- Closes one end of a long sheet-steel channel and gives the back cover its end screws.
- Datum: the channel's end, its centre line, and the outer surface of its face (depth y).
- Channel: 53.6 mm wide inside, face 1.2 mm thick, inside corner radius 1.2 mm.
- Cover: inner surface at y 44.6. Its legs stand 50.4 mm apart inside, run the full length and reach forward to y 27.8.
- Two M3 cover screws at x ±12, 9 mm from the end.
- An outlet begins 11.7 mm from the end, and a circuit board, behind y 25, 16 mm from it.
- The screws pull rearward with 35 N together.
- The cap must earth to the channel.
- 20,000 a year.

This is a floor with three flanges, in 1.2 mm galvanised steel from a progressive die. Two side flanges, 24 mm wide and 10 mm high, are spot welded to the channel's walls, which also earths the cap. They run from y 3, clear of the channel's bend, to y 27, 0.8 mm short of the cover's legs. Behind them the floor is 48.8 mm wide and passes between those legs with 0.8 mm on each side.

The back flange lies against the cover. It is 44 mm wide and 14 mm high, with two 4.2 mm holes for M3 clinch nuts, since 1.2 mm of sheet holds only 2.4 turns of thread. At its bend the screws' pull gives 35 x 9 / (44 x 1.2² / 6) = 30 MPa, well within mild steel. The corners between flanges are left open, so each bend is free.

The model, in CadQuery:

```python
"""End cap. Lies as at the foot: side flanges for the spot welds, a back flange for two clinch nuts."""

import cadquery as cq

WIDTH = 56
SHEET = 1.2
BEND_R = 1.2
INSIDE = WIDTH / 2 - SHEET
CLINCH_M3 = (4.2, 6.3, 1.5)
COVER_Y = 44.6
CAP_SIDE, CAP_BACK, CAP_BACK_W = 10, 14, 44  # flanges of the end cap
CAP_SIDE_Y, CAP_SCREW_X, CAP_SCREW_Z = (3, 27), 12, 9
CAP_SCREWS = [(x, CAP_SCREW_Z) for x in (-CAP_SCREW_X, CAP_SCREW_X)]


def block(width, depth, height, y, z):
    """Box centred in x, with its low sides at y and z."""
    return cq.Workplane("XY", origin=(0, y, z)).box(width, depth, height, centered=(True, False, False))


side_depth = CAP_SIDE_Y[1] - CAP_SIDE_Y[0]
sides = (
    block(2 * INSIDE, side_depth, CAP_SIDE, CAP_SIDE_Y[0], 0)
    .edges("|Y and <Z")
    .fillet(BEND_R + SHEET)
    .cut(
        block(2 * (INSIDE - SHEET), side_depth, CAP_SIDE, CAP_SIDE_Y[0], SHEET)
        .edges("|Y and <Z")
        .fillet(BEND_R)
    )
)

back = (
    block(CAP_BACK_W, COVER_Y - SHEET, CAP_BACK, SHEET, 0)
    .edges("|X and >Y and <Z")
    .fillet(BEND_R + SHEET)
    .cut(
        block(CAP_BACK_W, COVER_Y - 2 * SHEET, CAP_BACK, SHEET, SHEET)
        .edges("|X and >Y and <Z")
        .fillet(BEND_R)
    )
)

plate = block(2 * (INSIDE - SHEET - BEND_R), COVER_Y - 2 * SHEET - BEND_R, SHEET, SHEET, 0)

screw_holes = (
    cq.Workplane("XZ", origin=(0, COVER_Y, 0))
    .pushPoints(CAP_SCREWS)
    .circle(CLINCH_M3[0] / 2)
    .extrude(SHEET)
)

result = plate.union(sides).union(back).cut(screw_holes)
```
